This shelf closes the top of a bottle and compressor bay and carries a drawer. It is welded between two cabinet sides whose inner faces are 507 mm apart. Measured back from the cabinet's front, it fits between the sides' folded edges at 1.5 and 557 mm. Two drawer runners lie on it, 200 mm either side of the middle, each held by M3 screws from below at 44 and 314 mm. A cross wall under the shelf, 270 mm back, reaches to 16 mm below the shelf's upper face. The full drawer weighs 8 kg; drawn out, its centre of mass is 39 mm ahead of the cabinet. Spilt buffer is possible. Yearly need: 200.

The open drawer is the load case. About the rear screws, 78 N x 353 / 270 gives 102 N down on the front pair, or 51 N per runner. Each runner stands 53.5 mm from its side wall, so the sheet bends with 2.7 N m.

A flat 1.5 mm sheet would sag over 507 mm. I fold all four edges down by 15 mm. The front flange with 30 mm of sheet behind it then sees about 30 N/mm². Fifteen is also what fits: the flanges end 1 mm above the cross wall.

DC01 is cut by laser and bent, which needs no tool at 200 a year, and is powder coated after welding. The flanges stop short of the corners, so the bends don't collide. Four 3.4 mm holes take the runner screws; their heads lie under the sheet, between the flanges.

The model, in OpenSCAD:

```openscad
// Fluidics shelf. y counts back from the cabinet's front, and z up from the cabinet's underside; the shelf's upper face lies at z = 376.

$fn = 96;
eps = 0.1;

SHEET = 1.5;
CLEAR_3 = 3.4;  // clearance hole, ISO 273
WIDTH = 510;
DEPTH = 560;
HALF = WIDTH / 2;
INNER = HALF - SHEET;
SHELF_Z = 376;
FLUIDICS_REAR = DEPTH - SHEET;
RUNNER_X = 200;
RUNNER_Y = 4;
RUNNER_HOLES = [40, 310];
FLUIDICS_IN = FLUIDICS_REAR - SHEET;
RUNNER_SCREWS = [for (x = [-RUNNER_X, RUNNER_X], y = RUNNER_HOLES) [x, RUNNER_Y + y]];

// A rectangle whose two upper corners are rounded.
module arch(u0, u1, v0, v1, r) {
    hull() {
        for (u = [u0 + r, u1 - r])
            translate([u, v1 - r]) circle(r);
        translate([u0, v0]) square([u1 - u0, v1 - r - v0]);
    }
}

// The section of a bent sheet with a flange hanging down at either end; the inside radius equals the thickness.
module strip(u0, u1, z, t, drop) {
    difference() {
        arch(u0, u1, z - drop, z, 2 * t);
        arch(u0 + t, u1 - t, z - drop - eps, z - t, t);
    }
}

// A tray whose outside lies at z, with four flanges that hang down by drop.
module pan(x0, x1, y0, y1, z, t, drop) {
    translate([0, y1 - 2 * t, 0])
        rotate([90, 0, 0])
            linear_extrude(height = y1 - y0 - 4 * t)
                strip(x0, x1, z, t, drop);
    translate([x0 + 2 * t, 0, 0])
        rotate([90, 0, 90])
            linear_extrude(height = x1 - x0 - 4 * t)
                strip(y0, y1, z, t, drop);
}

module holes(d, points, z0, z1) {
    for (p = points)
        translate([p[0], p[1], z0 - eps])
            cylinder(d = d, h = z1 - z0 + 2 * eps);
}

difference() {
    pan(-INNER, INNER, SHEET, FLUIDICS_IN, SHELF_Z, SHEET, 15);
    holes(CLEAR_3, RUNNER_SCREWS, SHELF_Z - SHEET, SHELF_Z);
}
```
